Two people carry a loaded transit case, one at each long side. This is the handle that each of them grips, often in gloves.

1. The full case weighs about 74 kg, so each handle lifts 363 N.
2. It turns on two 5 mm pins in lugs, 87 mm to either side of the middle. The pins' axis is level, 18 mm out from the wall.
3. The slots in the lugs are 16.8 mm wide. Round the pin there is 9.1 mm of room toward the wall and upward.
4. At rest it hangs down against the wall. To lift, it swings up by 90 degrees and stands out level against a stop in the lugs.
5. Ribs guard it on both sides, 132 mm from the middle.
6. It must not rust, splinter or grow too cold to hold.

240 a year.

At 240 a year a mould isn't worth its price, so the handle is printed in nylon powder, in PA12, in one piece and without supports. The material is tough and feels warm in the hand.

It is a U: two legs, 16 mm wide to suit the slots, and a grip between them. Every section is 18 mm deep with round ends. Their 9 mm radius lets the legs turn within the 9.1 mm that the lugs leave.

The grip is 22 x 18 mm. If all 363 N hung in the middle of its 174 mm, it would see about 20 MPa, under half of what PA12 bears. There are 158 mm between the legs, and with the handle raised about 52 mm between grip and wall, enough for a glove. The pin holes are 5.8 mm, so that grit doesn't jam them.

The part in CadQuery (millimetres):

```python
"""Case handle. Hangs against the case's wall, as drawn here, and stands out level to lift it.

x runs along the wall from the handle's middle, y outward, z up from the joint of case and lid.
The pins' axis is at y = 46, z = -42; at that height the wall's outside is at y = 28.
"""

import cadquery as cq

HANDLE_X = 87
HANDLE_Y = 46
HANDLE_Z = -42
HANDLE_DROP = 56
HANDLE_BAR = (16, 18, 22)
HANDLE_PIN = 5
HANDLE_PLAY = 0.4

leg, deep, grip = HANDLE_BAR
handle = cq.Workplane("YZ")
for x, half, high in ((HANDLE_X, leg / 2, HANDLE_DROP + deep / 2), (0, HANDLE_X, grip), (-HANDLE_X, leg / 2, HANDLE_DROP + deep / 2)):
    bar = (
        cq.Workplane("YZ", origin=(x, HANDLE_Y, HANDLE_Z - HANDLE_DROP + high / 2))
        .slot2D(high, deep, 90)
        .extrude(half, both=True)
    )
    handle = handle.union(bar)

pin_hole = (
    cq.Workplane("YZ", origin=(0, HANDLE_Y, HANDLE_Z))
    .circle(HANDLE_PIN / 2 + HANDLE_PLAY)
    .extrude(2 * HANDLE_X, both=True)
)

result = handle.cut(pin_hole)
```
